- Turns on a robot's waist and carries its shoulder. Datum: waist axis at the foot's underside; x forward, y left, z up.
- Waist reducer, below: face z 146, pilot 190, eight M8 on 208. The fixed base ends at z 165, round a well 303 across in which the part's lower end turns; a stop block in the well, from radius 121 outward, rises to z 156. Above the reducer: a bearing 85 outside and a seal of 72, round a 55 tube.
- Waist motor, shaft down: x −93, face z 222, pilot 110, four M8 on 145.
- Shoulder axis: along y at x 150, z 400. Reducer face y −34, pilot 158, sixteen M8 on 174. Motor face y 30, pilot 110, four M8 on 145; its leads come up from inside.
- Hood on z 285; round cover on a 196 spigot.
- Cable fitting M36 × 2 at (−10, −108, 244), facing right.
- 20 mm stop pins: downward at (133, 0, 168), rightward at (125, −93, 272).
- Three M12 eye bolts, upward, lift the whole robot: at (−76, ±125, 200) and (150, 0, 500).
- Cable post in the tub: two M5 at x −2, y 44 and 68, z 214. A 5 mm gauge pin goes down through the rim into the base, at radius 161, 110° from x.
- Peaks: waist 1,225 N m, shoulder 1,700. 800 a year.

Both axes and both motors need seats that stay true to each other, so one casting holds them all. The part turns but never rises, so the weight of cheap grey iron does little harm. It is sand cast with cores for its rooms, then milled.

The waist motor stands on a pad raised 20 mm from the floor of a tub with 7 mm walls. The shoulder's 1,700 N m comes down through a pedestal, so the pedestal's walls are 12 mm. Two webs, also 12 thick, tie its rear wall to the waist ring. They stand 80 mm apart, and the shoulder motor's leads pass between them.

The rim's underside lies at z 168, 3 mm clear of the base. The pilots, the bearing and the seal get bored seats, and thick bosses stand round both stop pins.

CAD program (build123d, mm):

```python
"""Turret."""

import math
from collections import namedtuple
from functools import cache
from build123d import *

SHOULDER_Z = 400
SHOULDER_X = 150
DRAFT = 1.5
LEAD_IN = 0.5
CORD, GLAND_W, GLAND_H = 2, 3, 1.5  # O-rings, and their grooves in a face: 25% squeeze
DRUM_R = 163
DRUM_H = 165
J1_Z = 96
J1_STOP_R = 133
J1_ZERO_R, J1_ZERO_ANGLE = 161, 110
TURRET_R, TURRET_Z, RIM_Z = 175, 168, 188
TUB_Y, TUB_Z, TUB_FLOOR, TUB_TOP, TUB_WALL = 90, 180, 202, 285, 7
PEDESTAL_X, PEDESTAL_INSET = 56, 3
PEDESTAL_WALL, WEB_Y = 12, (-32, 48)  # the edges of the two webs under it
HOOD_X = 44
GEAR_MODULE = 2
PINION_TEETH = 23
WHEEL_TEETH = 70
J1_MOTOR_X, J1_MOTOR_Z = -GEAR_MODULE * (PINION_TEETH + WHEEL_TEETH) / 2, 222
BARREL_R, BARREL_Y, SPIGOT_D, SPIGOT_Y = 102, -60, 196, 104
J2_Y, J2_MOTOR_Y = -86, 30
OUTLET_X, OUTLET_Y, OUTLET_Z = -10, -108, 244
J2_STOP_X, J2_STOP_Y, J2_STOP_Z = 125, -93, 272
LIFT_X, LIFT_Y, LIFT_Z = -76, 125, 200
PORT_R, PORT_ANGLE, PORT_Z, PORT_SLOPE = 135, -56, 203, 23  # the J1 grease inlet on the rim
SEAL_BOSS_D, SEAL_BOSS_Z = 88, 211
STOP_D = 20
STOP_BOSS = 48
ZERO_D = 5  # of the gauge pin that sets an axis to its zero
Motor = namedtuple("Motor", "frame corner pilot pilot_h pcd screw shaft shaft_l key tip flange stator brake encoder")
MOTOR_1800 = Motor(130, 165, 110, 5, 145, 8, 22, 45, 6, 6, 12, 105, 38, 27)
Cycloid = namedtuple("Cycloid", "od pilot z0 z1 length pcd count screw out_d out_pcd out_count out_screw bore")
RV_J1 = Cycloid(222, 190, 26, 50, 68, 208, 8, 8, 160, 132, 9, 10, 57)
RV_J2 = Cycloid(189, 158, 28, 52, 74, 174, 16, 8, 134, 108, 12, 10, 24)
Bearing = namedtuple("Bearing", "bore od width")
GEAR_BEARING = Bearing(65, 85, 10)
METRIC = {3: (0.5, 3.4, 5.5, 2.5), 4: (0.7, 4.5, 7, 3), 5: (0.8, 5.5, 8.5, 4), 6: (1, 6.6, 10, 5), 8: (1.25, 9, 13, 6), 10: (1.5, 11, 16, 8), 12: (1.75, 13.5, 18, 10)}
TAP_DRILL = {3: 2.5, 4: 3.3, 5: 4.2, 6: 5, 8: 6.8, 10: 8.5, 12: 10.2}
FITTING_THREAD = 36
X, Y, Z = Vector(1, 0, 0), Vector(0, 1, 0), Vector(0, 0, 1)
Holes = namedtuple("Holes", "points out d depth core", defaults=[0])
Seat = namedtuple("Seat", "at out steps")
Gland = namedtuple("Gland", "at out d")


def face(origin, out):
    """The plane at origin that looks along out."""
    return Plane(origin, x_dir=X if abs(out.X) < 0.01 else Y if abs(out.Y) < 0.01 else Z, z_dir=out)


def ring(centre, out, pcd, count, start=None):
    """A bolt circle, by default half a step off the plane's x."""
    start = 180 / count if start is None else start
    return [face(centre, out).from_local_coords(Vector(pcd / 2, 0, 0).rotate(Axis.Z, start + k * 360 / count)) for k in range(count)]


def tapped(points, out, m, depth, through=False):
    return Holes([Vector(p) for p in points], out, m, depth, depth if through else depth + 3 * METRIC[m][0])


def drilled(points, out, d, depth):
    return Holes([Vector(p) for p in points], out, d, depth)


def clear(points, out, m, depth):
    return drilled(points, out, METRIC[m][1], depth)


def lifted(holes, by):
    return [p + holes.out * by for p in holes.points]


def stepped(z, *steps, inside=False):
    """A turned outline (radius, height) from z upward through steps (diameter, to height), its sharp edges chamfered. A bore of 0 is a solid web."""
    way, points = -1 if inside else 1, []
    for k, (d, top) in enumerate(steps):
        r = d / 2
        free_below, free_above = (d and (not 0 <= j < len(steps) or way * (d - steps[j][0]) > 3 * LEAD_IN) for j in (k - 1, k + 1))
        points += [(r - way * LEAD_IN, z), (r, z + LEAD_IN)] if free_below else [(r, z)]
        points += [(r, top - LEAD_IN), (r - way * LEAD_IN, top)] if free_above else [(r, top)]
        z = top
    return list(dict.fromkeys(points))


def turned(outside, inside=(), at=Plane.XY, mode=Mode.ADD, blends=()):
    """Revolves the section between two outlines (radius, height); blends: (corner of the outside, radius)."""
    inside = inside or [(0, outside[0][1]), (0, outside[-1][1])]
    with BuildSketch(Plane(at.origin, at.x_dir, -at.y_dir)) as section:
        Polygon(*outside, *inside[::-1], align=None)
        for k, radius in blends:
            fillet(section.vertices().sort_by_distance((*outside[k], 0))[0], radius)
    return revolve(section.sketch.faces(), Axis(at.origin, at.z_dir), mode=mode)


def boss(origin, out, d, length, mode=Mode.ADD, edge=0):
    """A cast round, d across at its root, with draft and a rounded edge."""
    return turned([(d / 2, 0), (d / 2 - length * math.tan(math.radians(DRAFT)), length)], at=face(origin, out), mode=mode, blends=[(1, edge)] if edge else ())


def blend(casting, radius):
    """Fillets the line along which the last feature meets the casting."""
    fillet(casting.edges(Select.NEW), radius)


def outline(*corners):
    """A polygon; a corner's third number is its radius."""
    with BuildSketch() as sketch:
        Polygon(*[c[:2] for c in corners], align=None)
        for c in corners:
            if len(c) > 2 and c[2]:
                fillet(sketch.vertices().sort_by_distance((*c[:2], 0))[0], c[2])
    return sketch.sketch


def panel(u0, u1, v0, v1, r=0):
    return outline((u0, v0, r), (u1, v0, r), (u1, v1, r), (u0, v1, r))


def prism(sketch, along, start, end, draft=0, edge=0, mode=Mode.ADD):
    """Extrudes a sketch of (x, y) along Z, of (x, z) along Y or of (y, z) along X, and rounds its far edge."""
    plane = Plane.XY.offset(start) if along == Z else Plane.XZ.offset(-start) if along == Y else Plane.YZ.offset(start)
    way = along * math.copysign(1, end - start)
    with BuildPart(mode=Mode.PRIVATE) as body:
        for section in (sketch if plane.z_dir.dot(way) > 0 else sketch.mirror(Plane.XZ)).faces():
            extrude(section if section.normal_at().Z > 0 else -section, abs(end - start), dir=Z, taper=draft)
        if edge:
            fillet(body.edges().group_by(Axis.Z)[-1], edge)
    return add(Plane(plane.origin, plane.x_dir, way) * body.part, mode=mode)


def rod(points, out, d, depth, mode=Mode.SUBTRACT):
    """Cylinders that go depth in from their mouths."""
    with Locations(*[face(p, out) for p in points]):
        return Cylinder(d / 2, depth, align=(Align.CENTER, Align.CENTER, Align.MAX), mode=mode)


def drill(*patterns):
    cutters = []
    for holes in patterns:
        core = [(TAP_DRILL[holes.d] / 2, holes.depth), (TAP_DRILL[holes.d] / 2, holes.core)] if holes.core > holes.depth else []
        with BuildPart(mode=Mode.PRIVATE) as hole:
            turned([(holes.d / 2, 0), (holes.d / 2, holes.depth), *core])
        cutters += [face(p, -holes.out).location * hole.part for p in holes.points]
    add(cutters, mode=Mode.SUBTRACT)


def bore(*seats):
    with BuildPart(mode=Mode.PRIVATE) as bores:
        for seat in seats:
            wall = stepped(0, *seat.steps, inside=True)
            turned([*wall[:-2], (wall[-2][0], wall[-1][1])], at=face(seat.at, -seat.out))
    add(bores.part, mode=Mode.SUBTRACT)


def glands(*grooves):
    for g in grooves:
        turned(*[[((g.d + CORD + side * GLAND_W) / 2, z) for z in (0, GLAND_H)] for side in (1, -1)], at=face(g.at, -g.out), mode=Mode.SUBTRACT)


TUBE_D = 55
BASE_ZERO = drilled([X.rotate(Axis.Z, J1_ZERO_ANGLE) * J1_ZERO_R + Z * DRUM_H], Z, ZERO_D, 10)


def on_j2(y):
    return (SHOULDER_X, y, SHOULDER_Z)


J1_SEAT_Z = J1_Z + RV_J1.z1
J1_SEAT = Seat((0, 0, J1_SEAT_Z), -Z, [(RV_J1.pilot, 20), (160, 42), (GEAR_BEARING.od, 53), (72, 61.5), (TUBE_D + 3, SEAL_BOSS_Z - J1_SEAT_Z + 2)])
J1_MOTOR_SEAT = Seat((J1_MOTOR_X, 0, J1_MOTOR_Z), Z, [(MOTOR_1800.pilot, 6), (100, 20), (58, 57)])
J1_MOTOR_GLAND = Gland(J1_MOTOR_SEAT.at, Z, 118)
J2_SEAT = Seat(on_j2(BARREL_Y), -Y, [(RV_J2.od + 2, J2_Y + RV_J2.z1 - BARREL_Y), (RV_J2.pilot, 50)])
J2_MOTOR_SEAT = Seat(on_j2(J2_MOTOR_Y), Y, [(MOTOR_1800.pilot, 6), (55, 14), (44, 20)])
J1_CASE_TAPS = tapped(ring(J1_SEAT.at, -Z, RV_J1.pcd, RV_J1.count), -Z, RV_J1.screw, 19)
J1_MOTOR_TAPS = tapped(ring(J1_MOTOR_SEAT.at, Z, MOTOR_1800.pcd, 4), Z, MOTOR_1800.screw, 16)
J2_CASE_TAPS = tapped(ring(on_j2(J2_Y + RV_J2.z1), -Y, RV_J2.pcd, RV_J2.count), -Y, RV_J2.screw, 19)
J2_MOTOR_TAPS = tapped(ring(J2_MOTOR_SEAT.at, Y, MOTOR_1800.pcd, 4), Y, MOTOR_1800.screw, 16)
HOOD_TAPS = tapped([(x, y, TUB_TOP) for x in (-115, 18) for y in (-81, 81)], Z, 5, 10)
CUP_WAYS = [X.rotate(Axis.Y, 45 + 90 * k) for k in range(4)]
CUP_TAPS = [tapped([Vector(on_j2(SPIGOT_Y - 7)) + way * (SPIGOT_D / 2)], way, 5, 8, through=True) for way in CUP_WAYS]
J1_STOP_HOLE = drilled([(J1_STOP_R, 0, TURRET_Z)], -Z, STOP_D, TUB_FLOOR - TURRET_Z)
J2_STOP_HOLE = drilled([(J2_STOP_X, J2_STOP_Y, J2_STOP_Z)], -Y, STOP_D, BARREL_Y + PEDESTAL_INSET + PEDESTAL_WALL - J2_STOP_Y)
LIFT_TAPS = [tapped([(LIFT_X, side * LIFT_Y, LIFT_Z) for side in (-1, 1)], Z, 12, 21), tapped([Vector(on_j2(0)) + Z * (BARREL_R - 2)], Z, 12, 21)]
LIFT_SPOTS = [drilled(lifted(taps, 3), Z, 31, 3) for taps in LIFT_TAPS]
TURRET_ZERO = drilled([BASE_ZERO.points[0] + Z * (RIM_Z + 3 - DRUM_H)], Z, ZERO_D, RIM_Z + 3 - TURRET_Z)
TURRET_CLAMPING = clear([X.rotate(Axis.Z, angle) * DRUM_R + Z * (RIM_Z + 3) for angle in (-90, 45, 90)], Z, 5, 12)  # for the fixture
J2_ZERO_R = BARREL_R - 2  # notches in barrel and hub, in which the gauge pin lies
BARREL_ZERO = drilled([Vector(on_j2(BARREL_Y)) + X * J2_ZERO_R], -Y, ZERO_D, 10)
OUTLET_TAP = Holes([Vector(OUTLET_X, OUTLET_Y, OUTLET_Z)], -Y, FITTING_THREAD, 25, 25)
TURRET_TIE = Vector(-2, 56, TUB_FLOOR + 12)
TURRET_TIE_TAPS = tapped([TURRET_TIE + Y * y for y in (-12, 12)], Z, 5, 10)
J1_INLET = Holes([(X * PORT_R + Z * PORT_Z).rotate(Axis.Z, PORT_ANGLE)], X.rotate(Axis.Y, -PORT_SLOPE).rotate(Axis.Z, PORT_ANGLE), 6, 8, 64)
J2_DRAIN = Holes([Vector(on_j2(0)) + X * BARREL_R], X, 6, 8, 40)


def tub_plan(inset=0, x0=-200, x1=200, y0=-TUB_Y):
    with BuildSketch() as plan:
        Circle(TURRET_R - inset)
        x0, x1, y0, y1 = x0 + inset, x1 - inset, y0 + inset, TUB_Y - inset
        add(outline((x0, y0), (x1, y0), (x1, y1), (x0, y1), (x0 - 2, 0)), mode=Mode.INTERSECT)
        fillet([v for v in plan.vertices() if abs(v.Y) > 1], 18 - inset)
    return plan.sketch


def pinion_boss(mode=Mode.ADD):
    """The floor of the pinion's grease pocket, under the rim."""
    return rod([(J1_MOTOR_X, 0, RIM_Z)], Z, 74, 29, mode)


@cache
def turret_outside():
    with BuildPart() as turret:
        prism(tub_plan(), Z, TUB_Z, TUB_TOP)
        prism(outline((BARREL_Y, TUB_TOP + 1), (-100, TUB_TOP + 1), (-100, TUB_TOP - 2.5), (BARREL_Y, TUB_TOP - 0.5)), X, HOOD_X + 2, 200, mode=Mode.SUBTRACT)
        prism(tub_plan(PEDESTAL_INSET, x0=PEDESTAL_X, y0=BARREL_Y), Z, TUB_TOP - 10, SHOULDER_Z - 10)  # pedestal
        blend(turret, 2.5)
        turned([(116, J1_SEAT_Z), (116, TURRET_Z), (TURRET_R + 2, TURRET_Z), (TURRET_R + 2, RIM_Z), (80, TUB_FLOOR)], blends=[(3, 5)])
        blend(turret, 6)
        turned([(BARREL_R - abs(y) * math.tan(math.radians(DRAFT)), y) for y in (BARREL_Y, 0, TUB_Y)], at=face(on_j2(0), Y))
        blend(turret, 2.5)
        rod([on_j2(SPIGOT_Y)], Y, SPIGOT_D, 20, Mode.ADD)
        turned([(40, 0), (27, -OUTLET_Y - TUB_Y + 2)], at=face((OUTLET_X, 2 - TUB_Y, OUTLET_Z), -Y))
        blend(turret, 2.5)
        boss((J2_STOP_X, -50, J2_STOP_Z), -Y, STOP_BOSS + 2, -J2_STOP_Y - 50)
        with BuildPart():  # boss of the J1 grease inlet
            boss((J1_INLET.points[0].X - 3, 4 - TUB_Y, PORT_Z - 3), -Y, 28, 48)
            rod(lifted(J1_INLET, 40), J1_INLET.out, 90, 40)
        for p in LIFT_TAPS[0].points:
            prism(panel(p.X - 19, p.X + 19, TUB_Z, LIFT_Z + 2.5, 3), Y, math.copysign(TUB_Y - 4, p.Y), p.Y + math.copysign(18, p.Y), DRAFT, edge=1.5)
        pinion_boss()
    return turret.part


@cache
def turret_room():
    """The tub, the pedestal and the J2 motor's barrel."""
    with BuildPart() as room:
        prism(tub_plan(PEDESTAL_INSET + PEDESTAL_WALL, x0=PEDESTAL_X, y0=BARREL_Y), Z, TUB_FLOOR + 20, SHOULDER_Z - 20)
        rod([on_j2(TUB_Y)], Y, 2 * BARREL_R - 2, 2 * TUB_Y)
        prism(tub_plan(TUB_WALL), Z, TUB_TOP - 9, TUB_FLOOR, edge=4)
        prism(tub_plan(TUB_WALL, x1=HOOD_X), Z, TUB_TOP - 20, TUB_TOP)
        boss(on_j2(SPIGOT_Y), -Y, SPIGOT_D - 12, SPIGOT_Y - J2_MOTOR_Y, edge=3)
        prism(panel(90, 140, 34, 76, 8), Z, TUB_TOP - 20, SHOULDER_Z - 50)  # way of the J2 leads
        prism(panel(-180, -30, -68, 68, 8), Z, TUB_FLOOR - 1, J1_MOTOR_Z, mode=Mode.SUBTRACT)  # motor pad
        prism(panel(TURRET_TIE.X - 10, TURRET_TIE.X + 12, 36, TUB_Y, 4), Z, TUB_FLOOR - 1, TURRET_TIE.Z, mode=Mode.SUBTRACT)  # pad of the tie post
        for span in ((-TUB_Y, WEB_Y[0]), (WEB_Y[1], TUB_Y)):  # webs that tie the pedestal's rear wall to the J1 ring
            prism(panel(PEDESTAL_X, PEDESTAL_X + PEDESTAL_WALL, *span, 4), Z, TUB_FLOOR - 1, TUB_TOP, mode=Mode.SUBTRACT)
        rod(HOOD_TAPS.points, Z, 18, 24)
        rod(J2_STOP_HOLE.points, -Y, STOP_BOSS, J2_STOP_HOLE.depth)
        rod([(0, 0, SEAL_BOSS_Z)], Z, SEAL_BOSS_D, 12)
    return room.part


@cache
def turret_hollows():
    """The relief under the rim and the J2 grease room."""
    with BuildPart() as hollows:
        turned([(168, TURRET_Z), (168, 179), (116, 186)], [(116, TURRET_Z)], blends=[(1, 4), (2, 4)])
        prism(panel(100, J1_STOP_R + 27, -27, 27, 16), Z, TURRET_Z, 190, mode=Mode.SUBTRACT)
        rod(LIFT_TAPS[0].points, Z, 28, LIFT_Z - TURRET_Z)
        rod(TURRET_ZERO.points, Z, 18, TURRET_ZERO.depth)
        pinion_boss(Mode.SUBTRACT)
        boss(on_j2(-12), Y, 130, 24, edge=5)
    return hollows.part


with BuildPart() as turret:
    add(turret_outside())
    add(turret_room(), mode=Mode.SUBTRACT)
    add(turret_hollows(), mode=Mode.SUBTRACT)
    bore(J1_SEAT, J1_MOTOR_SEAT, J2_SEAT, J2_MOTOR_SEAT)
    glands(J1_MOTOR_GLAND)
    drill(J1_CASE_TAPS, J1_MOTOR_TAPS, J2_CASE_TAPS, J2_MOTOR_TAPS, HOOD_TAPS, J1_STOP_HOLE, J2_STOP_HOLE, OUTLET_TAP, TURRET_TIE_TAPS, *CUP_TAPS, J1_INLET, J2_DRAIN)
    drill(*LIFT_SPOTS, *LIFT_TAPS, TURRET_CLAMPING, TURRET_ZERO, BARREL_ZERO)

result = turret.part
```
